Rain runs through the seam under the roof of our delivery robot. On the right side, from the rear corner to just past the camera, something must turn it back before it reaches the electronics. Heights are from the roof's lower rim, depths inward from its outer skin. The roof is 3 mm thick and has a 7 mm sponge strip inside it, from 2 to 10 mm up, which seals when squeezed to 5 mm. Below the seam stands the 2.5 mm upright leaf of an aluminium strip. It leans inward by 10 degrees and ends 3 mm under the rim, with a 3 mm lens on its outside, whose square top ends 1.1 mm under the rim at the leaf and 0.6 mm under it at the outside. The lens stops at the camera's hood, 74 mm before the front end of the run. You can fix to the leaf. The run is 341 mm long between two similar pieces, and the skin is slightly curved. The roof is lifted off for service. We need 40 a year.

Water that gets through the seam needs a floor to land on and a wall behind it. Both follow a curved skin on one side and a leaning aluminium leaf on the other, so I sinter the piece from PA12 instead of folding it.

The wall is 2.5 mm thick and stands 12 mm above the rim. Its outer face is 8 mm deep. With the roof's 3 mm skin that leaves 5 mm, just what the 7 mm sponge should be squeezed to. It also rises past the sponge's upper edge at 10 mm.

The foot reaches from 10 mm below the rim to 1 mm below it. Its top is the gutter, level with the seam. It has no fall, and the lens's outer edge stands 0.4 mm above it, so a film up to that depth stays behind the lens; the wall holds it back, and all further water runs outward again. The foot is cut away round the leaf and the lens with 0.15 mm for adhesive, and it laps about 7 mm down behind the leaf, where it is bonded. Each end stands 0.15 mm from the next piece, and a bead of sealant must close both joints, or the gutter leaks there. Nothing is fixed to the roof, which still lifts off.

The part in FreeCAD (millimetres):

```python
"""Right side coaming, drawn in its place on the robot: x to the right, y forward, z up from the ground.
The roof's lower rim is at z = 1022 (BAND_HIGH). The eave is the aluminium strip."""

import math
import FreeCAD as App
import Part
from FreeCAD import Vector

WALL, SEAM, BOND = 3, 1, 0.15  # formed covers, the gap between two, and the bond line on a curved face
MID, HALF, LONG, TAPER = -25, 303, 490, 1.4
Z_WAIST = 430
Z_EAVE = 968
Z_CROWN = 1098
LEAN = (Z_EAVE - Z_WAIST) * math.tan(math.radians(TAPER))
REAR_PLAN = [(1, 0), (1, 0.25), (1, 0.52), (0.997, 0.76), (0.95, 0.92), (0.72, 0.982), (0.28, 1)]  # shares of HALF and LONG
FRONT_PLAN = [(1, 0), (1, 0.25), (1, 0.52), (0.997, 0.73), (0.9, 0.87), (0.58, 0.97), (0.2, 1)]
DOME = [(LEAN, Z_EAVE), (LEAN + 2, 1062), (45, 1092), (240, Z_CROWN)]  # inset, height
BAND_LOW = 980
BAND_HIGH = 1022
OPENING_REAR = -351
OPENING_FRONT = 293
COAMING, COAMING_FOOT, COAMING_RISE, COAMING_JOINT = (8, 10.5), 10, 12, -10  # the lap behind the roof's rim: its depths, its heights and where two meet


def box(x0, x1, y0, y1, z0, z1):
    return Part.makeBox(x1 - x0, y1 - y0, z1 - z0, Vector(x0, y0, z0))


def plan(inset, z, depth=0):
    """The cabin's outline at one height, depth inside its skin."""
    ends = []
    for way, shape in ((-1, REAR_PLAN), (1, FRONT_PLAN)):
        half = [Vector(u * (HALF - inset), MID + way * v * (LONG - inset), z) for u, v in shape]
        poles = half + [Vector(-p.x, p.y, z) for p in half[::-1]]
        out = [(b - a).normalize().cross(Vector(0, 0, way)) for a, b in zip(poles, poles[1:])]
        poles = [p - (a + b) * (depth / (1 + a.dot(b))) for p, a, b in zip(poles, out[:1] + out, out + out[-1:])]
        curve = Part.BSplineCurve()
        curve.buildFromPolesMultsKnots(poles, [4] + [1] * (len(poles) - 4) + [4], list(range(len(poles) - 2)), False, 3)
        ends.append(curve.toShape())
    return ends


def rows(profile, depth, count):
    curve = Part.BezierCurve()
    curve.setPoles([Vector(x, y, 0) for x, y in profile])
    edge = curve.toShape()
    params = [edge.getParameterByLength(edge.Length * (k / (count - 1))) for k in range(count)]
    spots = [(edge.valueAt(u), edge.tangentAt(u)) for u in params]
    return [(p.x, p.y - depth * t.x, depth * t.y) for p, t in spots]


def cabin(depth=0):
    """The cabin's dome as one body, depth inside its skin."""
    dome = rows(DOME, depth, 20)
    dome[0] = (LEAN, Z_EAVE, depth)
    return Part.makeLoft([Part.Wire(plan(*row)) for row in dome], True, False, False, 8)


def skin(region, outer=0, inner=WALL):
    """The layer of the cabin between two depths, inside a region."""
    return region.common(cabin(outer)).cut(cabin(inner))


def eave_room():
    """What the eave and its lenses take of a coaming's foot."""
    top = LENS_H - 2 + BOND
    points = [up_lens(0, EAVE_T + BOND), up_lens(top, EAVE_T + BOND), up_lens(top, BOND), up_lens(LENS_H + 2, BOND), up_lens(LENS_H + 2, -20),
              up_lens(0, -20)]
    outline = Part.makePolygon([Vector(x, OPENING_FRONT, z) for x, z in points + points[:1]])
    return Part.Face(outline).extrude(Vector(0, OPENING_REAR - OPENING_FRONT, 0))


def make_right_side_coaming():
    p = skin(box(200, 350, OPENING_REAR, COAMING_JOINT - BOND, BAND_HIGH - COAMING_FOOT, BAND_HIGH + COAMING_RISE), WALL + BOND, COAMING[1])
    p = p.cut(box(200, 350, OPENING_REAR - 5, COAMING_JOINT + 5, BAND_HIGH - SEAM, 1050).cut(cabin(COAMING[0])))
    return p.cut(eave_room())


LENS_H, LENS_LEAN, LENS_X, EAVE_T = 41, 10, 286, 2.5
LENS_FOOT = (LENS_X, BAND_LOW + SEAM / 2)
up_lens = lambda along, back=0: (LENS_FOOT[0] - along * math.sin(math.radians(LENS_LEAN)) - back, LENS_FOOT[1] + along * math.cos(math.radians(LENS_LEAN)))

result = make_right_side_coaming()
Part.show(result)
```
